The main plus lead leaves a drone's body beside an arm, and two routed edges could chafe it through. Keep it off both. Datum: the axis of a 6 mm standoff, on the bay's floor; "out" is along the arm. The bay is 25 mm high under a 3 mm top plate, whose edge lies 4.5 mm out. The arm's face runs past 15 mm to one side, and its root ends 29 mm in. The lead is 8 mm thick. It comes from inside the bay and turns upward on a 24 mm radius, centred 12 mm in and 31 mm up, in a plane 6 mm off the arm's face. There's constant vibration, and the lead is live at 50 V with no fuse. The standoff is all you can fix to. Sixty a year.

I make the guard one block that slides over the standoff and fills the space to the arm. Its flat side stops 0.2 mm short of the arm's face, so it can't turn, and a little glue keeps it from rattling.

A closed passage, 8.6 mm wide, runs through the block along the lead's own 24 mm bend. The lead is threaded through it and isn't forced, and 1.5 mm of nylon stays between it and the arm. That wall runs inward to 3 mm past the end of the root, where the cut corner would otherwise rub. The edges at the passage's two mouths and at the wall's inner end lie 0.3 mm from the lead, and left sharp they could wear through its insulation as it shakes, so I round them to 1 mm. The passage's sides stand 1.5 mm past its floor and roof, which lets each edge be rounded over its whole length.

For the top plate, a lip 1.5 mm thick, and 3 mm at the passage's sides, rises in front of its edge, 0.4 mm clear of it, and ends 1 mm above the plate. The rest of the block is 24.6 mm tall, so the plate still clamps on the standoff.

A curved passage, a bore and a thin lip in one small piece are easy to sinter in PA12, which also insulates.

The model, in build123d:

```python
"""Lead guard. Slides over the standoff, and keeps the main lead off the edges of the top plate and the arm.
x runs out along the arm, whose middle plane is y = 0; the standoff's axis is at x = -186, y = -21, and the bay's floor at z = 22."""

from build123d import *

PRINT_PLAY = 0.4
EDGE, LEAD_IN = 0.3, 0.5
BOTTOM_Z, PLATE_T, BAY = 19, 3, 25
BAY_Z = BOTTOM_Z + PLATE_T
TOP_Z = BAY_Z + BAY
ROOF_Z = TOP_Z + PLATE_T
HOLDER_H = BAY - PRINT_PLAY  # printed holders stay short of the standoffs
POST_D = 6
POST_A = -186
REAR_POST_B = 21  # from the arm's middle plane to the standoff's axis
ARM_T = 12
ROOT_A = -215
FORK_WALL = 2
MAIN_D, MAIN_BEND = 8, 24
GUARD_B = 12
GUARD_BEND = (-198, 53)
GUARD_WALL = 1.5
MOUTH_R, MOUTH_STEP = 1, 1.5  # rounding of the edges beside the lead, and how far the passage's sides stand past its floor and roof
ROOF_EDGE_A = -181.5
ON = (Align.CENTER, Align.CENTER, Align.MIN)


def outline(*corners):
    """A polygon from (x, y) or (x, y, corner radius)."""
    with BuildSketch() as shape:
        Polygon(*[c[:2] for c in corners], align=None)
        for x, y, radius in (c for c in corners if len(c) == 3):
            fillet(shape.vertices().sort_by_distance((x, y, 0))[0], radius)
    face = shape.sketch.face()
    return Sketch([face if face.normal_at().Z > 0 else -face])


def post_bore():
    """The bore of a holder that slides over a standoff, with a lead-in below."""
    r = (POST_D + PRINT_PLAY) / 2
    with BuildPart() as bore:
        Cylinder(r, HOLDER_H, align=ON)
        Cone(r + LEAD_IN, r, LEAD_IN, align=ON)
    return bore.part


face, bore, (a, z) = ARM_T / 2 + PRINT_PLAY / 2, MAIN_D + 2 * EDGE, GUARD_BEND
lip, sleeve = ROOF_EDGE_A + PRINT_PLAY, POST_D / 2 + FORK_WALL
back, front, high = POST_A - sleeve, lip + GUARD_WALL + MOUTH_STEP, BAY_Z + HOLDER_H
with BuildPart() as guard:
    with BuildSketch(Plane.XZ.offset(face)):
        add(outline((back, BAY_Z), (front, BAY_Z), (front, ROOF_Z + 1), (lip + LEAD_IN, ROOF_Z + 1), (lip, ROOF_Z + 1 - LEAD_IN), (lip, high), (back, high)))
    extrude(amount=REAR_POST_B - face)
    with Locations((POST_A, -REAR_POST_B, BAY_Z)):
        Cylinder(sleeve, HOLDER_H, align=ON)
    with BuildSketch(Plane.XZ.offset(face)):
        add(outline((ROOT_A - 3, BAY_Z), (back, BAY_Z), (back, high - 6), (ROOT_A, high - 6), (ROOT_A - 3, high - 9)))
    extrude(amount=GUARD_B - bore / 2 - face)
    with BuildSketch(Plane.XZ.offset(GUARD_B)) as passage:
        with Locations((a, z)):
            Circle(MAIN_BEND + bore / 2)
            Circle(MAIN_BEND - bore / 2, mode=Mode.SUBTRACT)
            Rectangle(80, 40, align=(Align.CENTER, Align.MAX), mode=Mode.INTERSECT)
        with Locations((back + MOUTH_STEP, z)):  # the floor and roof end here, inside the sides
            Rectangle(40, 80, align=(Align.MAX, Align.CENTER))
        with Locations((front - MOUTH_STEP, z)):
            Rectangle(40, 80, align=(Align.MIN, Align.CENTER))
        fillet([v for v in passage.vertices() if BAY_Z < v.Y < ROOF_Z], MOUTH_R)  # the mouths' edges on floor and roof
    extrude(amount=bore / 2, both=True, mode=Mode.SUBTRACT)
    near, far = bore / 2 - GUARD_B, -bore / 2 - GUARD_B
    uprights = [(ROOT_A - 3, near), (front, near), (back, far), (front, far), (front, -REAR_POST_B)]  # the wall's end, the mouths' sides and the outer corner
    fillet([guard.edges().filter_by(Axis.Z).sort_by_distance((x, y, BAY_Z))[0] for x, y in uprights], MOUTH_R)
    with Locations((POST_A, -REAR_POST_B, BAY_Z)):
        add(post_bore(), mode=Mode.SUBTRACT)

result = guard.part
```
